- Position: between the back of the thigh and a hard plastic shell that pushes the leg forward with up to 145 N.
- Datum: the cuff's middle height and the shell's own axis.
- The shell's inside is a cone that widens upward by 5.5° a side, with a radius of 68 mm at the datum height.
- At the back the shell reaches from 102 mm below the datum to about 10 mm above it. Both edges rise toward the front at 20°, and it wraps about 80° to each side.
- Inside stand three screw heads, 2.8 mm high, down the middle, and rivet heads, 2.4 mm high, up to 49° to either side.
- It must fit both legs. Twenty a year.
- Worn over clothes for hours, with sweat.

The foam has to hide the metal heads and spread the push. At 6 mm it leaves about 3 mm over the highest screw. It wraps 110°, 55° to each side, and so covers the outermost rivets at 49°. With 96 mm of height, 145 N come to about 16 kPa on the leg.

The shell's edges slope, but the liner's are level. Shell and liner are each alike to left and right, so one shape serves both legs. It sits 41 mm below the datum. There it stays about 3 mm inside the shell's top edge at the back, and as much inside the lower edge at its two front corners. The outer 1.7 mm of the top screw's rim is left bare.

Cut flat from sheet foam, it is then curved warm to the shell's cone. Pressed onto the heads while still warm, it takes their dents and lies against the plastic between them, and no mould is needed.

The model, in OpenSCAD:

```openscad
// Rear liner.

$fn = 180;

CUFF_R = 70;
CUFF_TAPER = 5.5;
CUFF_T = 2;
FOAM_T = 6;
REAR_LINER = [-41, 96, 110];  // middle, height and arc

function cuff_radius(z) = CUFF_R + z * tan(CUFF_TAPER);

function liner_radius(z) = cuff_radius(z) - CUFF_T - FOAM_T / 2 / cos(CUFF_TAPER);

module cuff_liner(z, height, arc) {
    rotate([0, 0, -90 - arc / 2])
        rotate_extrude(angle = arc)
            translate([liner_radius(z), z])
                rotate(-CUFF_TAPER)
                    square([FOAM_T, height], center = true);
}

cuff_liner(REAR_LINER[0], REAR_LINER[1], REAR_LINER[2]);
```
